A gas spring of 400 N holds up the hood of a robot, a 2 mm aluminium sheet. The sheet cannot take the spring's ball stud directly, so we need something between them.

Take the stud's axis as datum. It lies across the hood, 44.5 mm below the sheet's inner face. The hood's hinge is 300 mm behind it. The stud has an M6 thread 12.5 mm long and is held by a lock nut. With the hood shut, the spring lies nearly parallel to the sheet and pushes along it. With the hood open, about 100 N of its force acts square to the line from the hinge. The part moves with the hood and sits under cover, but the air is damp. One a hood, 30 a year.

The spring is rated at 400 N with its rod out. Shut, the rod is 58 mm further in and the gas pushes about 15% harder: 460 N along the hood at 44.5 mm from the sheet, a moment of 20 N m that would dent 2 mm sheet at one point. So I spread it along a rib 295 mm long, welded to the sheet on edge.

The rib is flat 5052, 4 mm thick and laser-cut, the same alloy family as the hood for welding. It is deepest at the stud, 58.5 mm, and falls to 10 mm at each end, so its stiffness fades out and the sheet has no hard stop to crease at. It reaches 170 mm toward the hinge and 125 mm forward.

The stud's hole is 6.5 mm, with 14 mm of metal below its axis. Bearing pressure under the M6 stud is 460 / (4 × 6) = 19 MPa. The 12.5 mm thread leaves 8.5 mm for the lock nut.

The model, in build123d:

```python
"""Hood rib, drawn in place in the axes of the robot's leaning body: the stud's axis runs along X at y = 551.4, z = 625.5.
Y points to the hinge and Z up to the sheet, whose inner face lies at z = 670. The stud's ball lies at x = 0, and its seat on the rib at x = -11."""

import math
from functools import cache
from build123d import *

PITCH = 7
FRONT = (-326, 588)
SHEET = 2
MAST_Y = 444
HOOD_W = 672
HINGE_R = 7
HINGE_T = 4
HINGE_OPEN = {"hood": 55, "pod": 80, "boom": 80}  # the open hood's edge stays within a small person's reach
STRUT_L = 285
STRUT_RISE = 11
STRUT_ARM, STRUT_LEAD = 80, {"hood": 14, "pod": 6, "boom": 6}  # from the hinge to the fixed ball; so many degrees past dead centre when shut
STRUT_ANGLES = {"hood": -23, "pod": -62, "boom": -54}
LID_RIB_T = 4
STRUT_HOLE = 6.5
BODY = Pos(0, *FRONT) * Rot(PITCH, 0, 0)
UP = (Align.CENTER, Align.CENTER, Align.MIN)


def tilt(v, w):
    """y, z of a point of the leaning body."""
    p = (BODY * Pos(0, v, w)).position
    return p.Y, p.Z


def way(degrees):
    return Vector(math.cos(math.radians(degrees)), math.sin(math.radians(degrees)))


def outline(points):
    """A face through corners (x, y) or (x, y, radius)."""
    spots, runs = [Vector(*p[:2]) for p in points], []
    for k, b in enumerate(spots):
        radius = points[k][2] if len(points[k]) > 2 else 0
        u, v = (spots[k - 1] - b).normalized(), (spots[(k + 1) % len(spots)] - b).normalized()
        if radius:
            half = math.radians(u.get_angle(v)) / 2
            reach = radius / math.tan(half)
            runs.append((b + u * reach, b + (u + v).normalized() * (radius / math.sin(half) - radius), b + v * reach))
        else:
            runs.append((b,))
    edges = []
    for run, after in zip(runs, runs[1:] + runs[:1]):
        if len(run) == 3:
            edges.append(Edge.make_three_point_arc(*run))
        if (after[0] - run[-1]).length > 1e-6:
            edges.append(Edge.make_line(run[-1], after[0]))
    face = Face(Wire(edges))
    return face if face.normal_at().Z > 0 else -face


def across(x):
    """The plane at x, with y and z as its axes."""
    return Plane.YZ.offset(x)


def pad(plane, face, amount, mode=Mode.ADD):
    extrude(plane * face, amount=amount, dir=plane.z_dir, mode=mode)


def holes(plane, points, d, depth):
    """Holes from the plane along its normal."""
    with Locations(*[plane.location * Pos(*p) for p in points]):
        Cylinder(d / 2, depth, align=UP, mode=Mode.SUBTRACT)


def balls(lid):
    """The gas spring's fixed ball and the one on the shut lid, seen along the hinge: forward along the lid, and outward. It is fully out when the lid is open."""
    wide = way(STRUT_LEAD[lid] + HINGE_OPEN[lid]) * STRUT_ARM
    return way(STRUT_ANGLES[lid]) * STRUT_ARM, way(STRUT_ANGLES[lid] + STRUT_LEAD[lid]) * (wide.X + math.sqrt(STRUT_L**2 - wide.Y**2))


HOOD_AXIS_W = HOOD_W - SHEET + HINGE_R - HINGE_T
HOOD_AXIS_V = (MAST_Y - HINGE_R - tilt(0, HOOD_AXIS_W)[0]) / math.cos(math.radians(PITCH))
HOOD_BALLS, HOOD_SEAT = [(HOOD_AXIS_V - p.X, HOOD_AXIS_W + p.Y) for p in balls("hood")], -STRUT_RISE


@cache
def make_hood_rib():
    (v, w), top = HOOD_BALLS[1], HOOD_W - SHEET
    with BuildPart() as rib:
        on = across(HOOD_SEAT - LID_RIB_T)
        pad(on, outline([(v + 170, top), (v - 125, top), (v - 125, top - 10), (v - 20, w - 14, 10), (v + 20, w - 14, 10), (v + 170, top - 10)]), LID_RIB_T)
        holes(on, [(v, w)], STRUT_HOLE, LID_RIB_T)
    return rib.part


result = make_hood_rib()
```
